Each of a drone's four arms hinges on one bracket in the frame. The same part must work turned over.

Datum: the arm's pivot axis at mid-height. x runs along the open arm, y toward the latch.
- Frame plates lie above and below, 45 mm apart, with M4 screws at x -60 and -28, y 7 and 45.
- Arm socket: its lug with bushes is 20 mm high and turns on an 8 mm pin. Its end face, 44 mm across and centred at y 26, meets yours at x 8 and stops the opening arm.
- Latch lever: turns on a 6 mm pin at x 2, y 55. There is 11.2 mm between its cheeks, less two 0.5 mm bush flanges.
- Leads run through along y 26, stacked 15 mm high, and must bend beside the pivot.

Loads: 162 N upward at x 503, plus 2 kN of latch preload. Outdoors, folded daily. 400 a year.

The moment at the joint is 162 N × 0.495 m = 80 N m, through pins and threads in a small block. That calls for 7075, milled and anodised against wear at the faces.

A block 46 × 48 × 45 mm fills the space between the frame plates. A 38 mm bore takes the leads. The eight M4 threads lie 19 mm off its axis, in the corners where the bore leaves metal.

The pivot sits in a fork 32 mm high with a 20.2 mm gap, so the pin is held on both sides with 0.2 mm of play for the socket. The lever's lug is 10 mm high. Both pin holes are 0.02 mm tighter than their pins, which are pressed in.

A 26 × 40 mm window through top and bottom saves mass. It leaves two flanks 4 × 45 mm. With 162 N × 0.547 m on a 2,700 mm³ section modulus they see at most 33 MPa, so they can spare it. The block is symmetrical about mid-height and fits every corner.

CAD program (FreeCAD, mm):

```python
"""Hinge bracket."""

import math
import FreeCAD as App
import Part
from FreeCAD import Vector

PITCH = {2.5: 0.45, 3: 0.5, 4: 0.7, 5: 0.8}
CORE = {2.5: 2.05, 3: 2.5, 4: 3.3, 5: 4.2}
TAP_DEPTH = {"bracket": 9, "frame": 9.5, "pod": 7.5, "lid": 4.8, "motor": 9.5, "shaft": 10}
LEAD_IN = 0.3
AXIS_Y = 26
SLEEVE_R = 22
JOINT_FACE = 8
BLOCK_BACK, BLOCK_FRONT, BLOCK_W, BLOCK_H = -65, -19, 48, 45
BLOCK_BORE = 38
BLOCK_SCREWS = [(x, AXIS_Y + y) for x in (-60, -28) for y in (-19, 19)]
BLOCK_WINDOW = (-44, 26, 40, 6.5)  # middle, length, width, corner; the two flanks beside it bear 33 MPa at full thrust
PIVOT_D, PIVOT_EAR_R, FORK_H, FORK_GAP, FORK_BACK, FORK_SIDE = 8, 7.5, 32, 20.2, -10, 14
PIN_UNDER = 0.01
PIN_PRESS = 0.02
STUB_BLEND = 3.5
WEB_R = 6.5
LATCH_Y = 55
LEVER_X = 2
LEVER_PIN_D = 6
LEVER_EAR_R = 5.5
LEVER_LUG_H = 10
X = Vector(1, 0, 0)
Z = Vector(0, 0, 1)


def tangent_arc(start, end, way):
    """An arc that leaves start along way and runs to end."""
    chord = end - start
    turn = math.atan2(way.cross(chord).z, way.dot(chord))
    halfway = (start + end) * 0.5 + chord.cross(Z) * (math.tan(turn / 2) / 2)
    return Part.Arc(start, halfway, end).toShape()


def outline(corners):
    """A closed outline: (x, y) is a sharp corner, (x, y, r) a rounded one and ((x, y), r) an eye round a pin. With eyes it runs anticlockwise."""
    eyes = [(Vector(*c[0], 0), c[1]) if isinstance(c[0], tuple) else (Vector(c[0], c[1], 0), 0) for c in corners]
    sides = []
    for (a, ra), (b, rb) in zip(eyes, eyes[1:] + eyes[:1]):
        heading = math.atan2((b - a).y, (b - a).x) + math.asin((ra - rb) / (b - a).Length)
        way = Vector(math.cos(heading), math.sin(heading), 0)
        sides.append([a + way.cross(Z) * ra, b + way.cross(Z) * rb, way])
    for corner, before, after in zip(corners, sides[-1:] + sides, sides):
        if len(corner) == 3:
            back = corner[2] * math.tan(before[2].getAngle(after[2]) / 2)
            before[1], after[0] = before[1] - before[2] * back, after[0] + after[2] * back
    edges = []
    for (start, end, way), after in zip(sides, sides[1:] + sides[:1]):
        edges.append(Part.LineSegment(start, end).toShape())
        if (after[0] - end).Length > 1e-6:
            edges.append(tangent_arc(end, after[0], way))
    return Part.Face(Part.Wire(edges))


def flank(radius, side, reach, y, blend):
    """One flank of a wing, at height y: the blend's start on the sleeve, its middle and its end on the wing, then the wing's tip."""
    up = math.copysign(1, y)
    centre_y = y + up * blend
    centre = Vector(side * math.sqrt((radius + blend) ** 2 - centre_y ** 2), centre_y, 0)
    on_sleeve = centre * (radius / (radius + blend))
    on_wing = Vector(centre.x, y, 0)
    way = (on_sleeve - centre) + (on_wing - centre)
    return on_sleeve, centre + way * (blend / way.Length), on_wing, Vector(side * reach, y, 0)


def winged(radius, wings, blend):
    """A round sleeve with a left and a right wing (side, reach, height), blended into it."""
    flanks = [[flank(radius, side, reach, y, blend) for y in (-side * height / 2, side * height / 2)] for side, reach, height in wings]
    edges = []
    for (side, reach, height), (first, last), after in zip(wings, flanks, flanks[1:] + flanks[:1]):
        edges += [
            Part.Arc(first[0], first[1], first[2]),
            Part.LineSegment(first[2], first[3]),
            Part.LineSegment(first[3], last[3]),
            Part.LineSegment(last[3], last[2]),
            Part.Arc(last[2], last[1], last[0]),
            Part.Arc(last[0], Vector(0, side * radius, 0), after[0][0]),
        ]
    return Part.Face(Part.Wire([e.toShape() for e in edges]))


def through_all(face):
    """A plan outline extruded well past the block, above and below."""
    return face.translated(Z * -BLOCK_H).extrude(Z * (2 * BLOCK_H))


def tapped(d, depth, mouth, way):
    """A blind tapped hole that runs from its mouth along way, with the drill's run-out."""
    hole = Part.makeCylinder(d / 2, depth, mouth, way)
    return hole.fuse(Part.makeCylinder(CORE[d] / 2, depth + 2 * PITCH[d], mouth, way))


def pin_hole(d, place, height):
    """A reamed hole through a lug of that height, with a lead-in chamfer at both ends."""
    x, y = place
    r = d / 2
    low = Part.makeCone(r + LEAD_IN, r, LEAD_IN, Vector(x, y, -height / 2))
    bore = Part.makeCylinder(r, height - 2 * LEAD_IN, Vector(x, y, -height / 2 + LEAD_IN))
    high = Part.makeCone(r, r + LEAD_IN, LEAD_IN, Vector(x, y, height / 2 - LEAD_IN))
    return bore.multiFuse([low, high])


BLOCK_LOW, BLOCK_HIGH = AXIS_Y - BLOCK_W / 2, AXIS_Y + BLOCK_W / 2
PIVOT_HOLE, LEVER_HOLE = (d - PIN_UNDER - PIN_PRESS for d in (PIVOT_D, LEVER_PIN_D))

middle, length, width, corner = BLOCK_WINDOW
stub = winged(SLEEVE_R, [(-1, 40, FORK_H), (1, 40, LEVER_LUG_H)], STUB_BLEND)
stub.Placement = App.Placement(Vector(BLOCK_FRONT, AXIS_Y, 0), App.Rotation(Vector(1, 1, 1), 120))
bracket = stub.extrude(X * (JOINT_FACE - BLOCK_FRONT))
block = Part.makeBox(BLOCK_FRONT - BLOCK_BACK, 2 * BLOCK_W, BLOCK_H, Vector(BLOCK_BACK, AXIS_Y - BLOCK_W, -BLOCK_H / 2))
bracket = bracket.fuse(block).removeSplitter()

plan = [(BLOCK_BACK, BLOCK_LOW, 1), (BLOCK_FRONT, BLOCK_LOW, WEB_R), ((0, 0), PIVOT_EAR_R), (JOINT_FACE, JOINT_FACE), (JOINT_FACE, AXIS_Y + SLEEVE_R),
        ((LEVER_X, LATCH_Y), LEVER_EAR_R), (-10, BLOCK_HIGH, WEB_R), (BLOCK_BACK, BLOCK_HIGH, 1)]
bracket = bracket.common(through_all(outline(plan)))

bracket = bracket.cut(Part.makeCylinder(BLOCK_BORE / 2, JOINT_FACE - BLOCK_BACK, Vector(BLOCK_BACK, AXIS_Y, 0), X))
bracket = bracket.cut(Part.makeBox(20, 30, FORK_GAP, Vector(FORK_BACK, FORK_SIDE - 30, -FORK_GAP / 2)))

left, right = middle - length / 2, middle + length / 2
near, far = AXIS_Y - width / 2, AXIS_Y + width / 2
window = outline([(left, near, corner), (right, near, corner), (right, far, corner), (left, far, corner)])
bracket = bracket.cut(through_all(window))

bracket = bracket.cut(pin_hole(PIVOT_HOLE, (0, 0), FORK_H))
bracket = bracket.cut(pin_hole(LEVER_HOLE, (LEVER_X, LATCH_Y), LEVER_LUG_H))
for x, y in BLOCK_SCREWS:
    for s in (1, -1):
        bracket = bracket.cut(tapped(4, TAP_DEPTH["bracket"], Vector(x, y, s * BLOCK_H / 2), Z * -s))

result = bracket.removeSplitter()
Part.show(result)
```
